The battery of a cargo drone, 25 kg, stands in a tray slung on two cross tubes. This is the tray's bottom. Datum: its centre, x sideways, y lengthways, in mm.

- Saddles below: M3 screws at x ±143, y ±121.5 and ±158.5.
- Side walls: 1.5 thick, inner faces at y ±163. Each has three notches, 33.2 wide, at x 0 and ±90, open 2.1 upward from its lower edge.
- Corner blocks above: M3 screws at ±164, ±146.
- Rails: M3 at ±147, ±106.75. Ramps: ±161, ±106.75. Strap loops: ±99, ±121.5 (each loop's other foot is held by the saddle's screw at ±143, ±121.5). These screws come from above, and nothing can be held underneath.
- Overall width in x: up to 345.
- Loads: two straps pull up with 300 N each; a hard landing puts 2.5 kN on the rails.
- Rain must run off. 200 a year.

A flat panel does it: 338 × 326 mm, laser-cut from 2 mm 7075-T6, its edges broken by 0.3 mm and painted. At 200 a year no press tool pays.

Three tabs on each long side, 33 mm wide, stand out 1.5 mm and fill the walls' notches, which locates the walls. Holes for saddles and blocks are 3.4 mm. The twelve for rails, ramps and loops are 4.2 mm and take press nuts from below, since nobody can hold a nut there.

Herringbone slots, 16 mm wide, save weight and let water out. They leave diagonal ribs of 19 mm and a spine of 24 mm. The strap screws lie between the openings, 44 mm from a saddle's screw. I estimate 170 MPa there at 300 N a strap, a third of the alloy's yield. The landing load, which the rails help to carry, is to be tested.

The part in CadQuery (millimetres):

```python
"""Tray floor."""

import math

import cadquery as cq

PLATE, THIN_PLATE = 2, 1.5
CLEAR = {3: 3.4, 4: 4.5, 5: 5.5}  # clearance holes
CLINCH = {3: (4.2, 6.3, 1.5), 4: (5.4, 7.9, 2)}  # press nuts: hole, body, height; those in 7075 are of the hardened kind
LEG_Y = 140
TRAY_W = 338
TRAY_IN = 326
TABS = (-90, 0, 90)
TAB_W = 33
SLOT_W = 16
CHEVRON_X, CHEVRON_Y, CHEVRON_PITCH = (20, 135), 132, 50
CORNER_SLOT, CORNER_SLOT_W = ((100, -102), (128, -130)), 12
CORNER_PEAKS = [[(110, -82), (138, -110), (138, -54)], [(81, -117), (62, -136), (100, -136)]]
BLOCK_W = 10
BLOCK_SCREW = 17
SADDLE_X = 143
SADDLE_PITCH = 37
PACK_L = 230
RAIL_W, RAIL_T, RAIL_PLAY, RAIL_PITCH = 20, 1.5, 1, 294  # angles that guide the battery and hold it fore and aft
RAMP_SCREW_X = 161
LOOP_PITCH = 44
SIDES = (-1, 1)


def slot(a, b, width):
    dx, dy = b[0] - a[0], b[1] - a[1]
    return (
        cq.Workplane("XY", origin=((a[0] + b[0]) / 2, (a[1] + b[1]) / 2, 0))
        .slot2D(math.hypot(dx, dy) + width, width, math.degrees(math.atan2(dy, dx)))
        .extrude(PLATE)
    )


def polygon(points, radius):
    return cq.Workplane("XY").polyline(points).close().extrude(PLATE).edges("|Z").fillet(radius)


BLOCK_X, BLOCK_Y = (TRAY_W - BLOCK_W) / 2, TRAY_IN / 2 - BLOCK_SCREW
SADDLE_BOLTS = [(a * SADDLE_X, b * LEG_Y + c * SADDLE_PITCH / 2) for a in SIDES for b in SIDES for c in SIDES]
RAIL_Y, RAIL_MID = PACK_L / 2 + RAIL_PLAY + RAIL_T, (RAIL_W + RAIL_T) / 2  # a rail's back, and from there to the middle of its foot
RAIL_BOLTS, RAMP_BOLTS = (
    [(a * x, b * (RAIL_Y - RAIL_MID)) for a in SIDES for b in SIDES] for x in (RAIL_PITCH / 2, RAMP_SCREW_X)
)
LOOP_X, LOOP_Y = SADDLE_X - LOOP_PITCH / 2, LEG_Y - SADDLE_PITCH / 2
LOOP_BOLTS = [(a * (LOOP_X - LOOP_PITCH / 2), b * LOOP_Y) for a in SIDES for b in SIDES]
TRAY_NUTS = RAIL_BOLTS + RAMP_BOLTS + LOOP_BOLTS


def tray_panel():
    """What the tray's floor and top share: herringbone slots and corner holes."""
    panel = cq.Workplane("XY").rect(TRAY_W, TRAY_IN).extrude(PLATE)
    for side in SIDES:
        for k in range(5):
            y = k * CHEVRON_PITCH - CHEVRON_Y
            run = min(CHEVRON_X[1] - CHEVRON_X[0], CHEVRON_Y - y - 6)
            panel = panel.cut(slot((side * CHEVRON_X[0], y), (side * (CHEVRON_X[0] + run), y + run), SLOT_W))
        panel = panel.cut(slot(*((side * x, y) for x, y in CORNER_SLOT), CORNER_SLOT_W))
        for peak in CORNER_PEAKS:
            panel = panel.cut(polygon([(side * x, y) for x, y in peak], 1.5))
    return (
        panel.faces(">Z")
        .workplane(origin=(0, 0, 0))
        .rarray(2 * BLOCK_X, 2 * BLOCK_Y, 2, 2)
        .hole(CLEAR[3])
    )


tabs = (
    cq.Workplane("XY")
    .pushPoints([(x, side * TRAY_IN / 2) for x in TABS for side in SIDES])
    .rect(TAB_W, 2 * THIN_PLATE)
    .extrude(PLATE)
)

floor = (
    tray_panel()
    .union(tabs)
    .faces(">Z")
    .workplane(origin=(0, 0, 0))
    .pushPoints(SADDLE_BOLTS)
    .hole(CLEAR[3])
    .faces(">Z")
    .workplane(origin=(0, 0, 0))
    .pushPoints(TRAY_NUTS)
    .hole(CLINCH[3][0])
)

result = floor
```
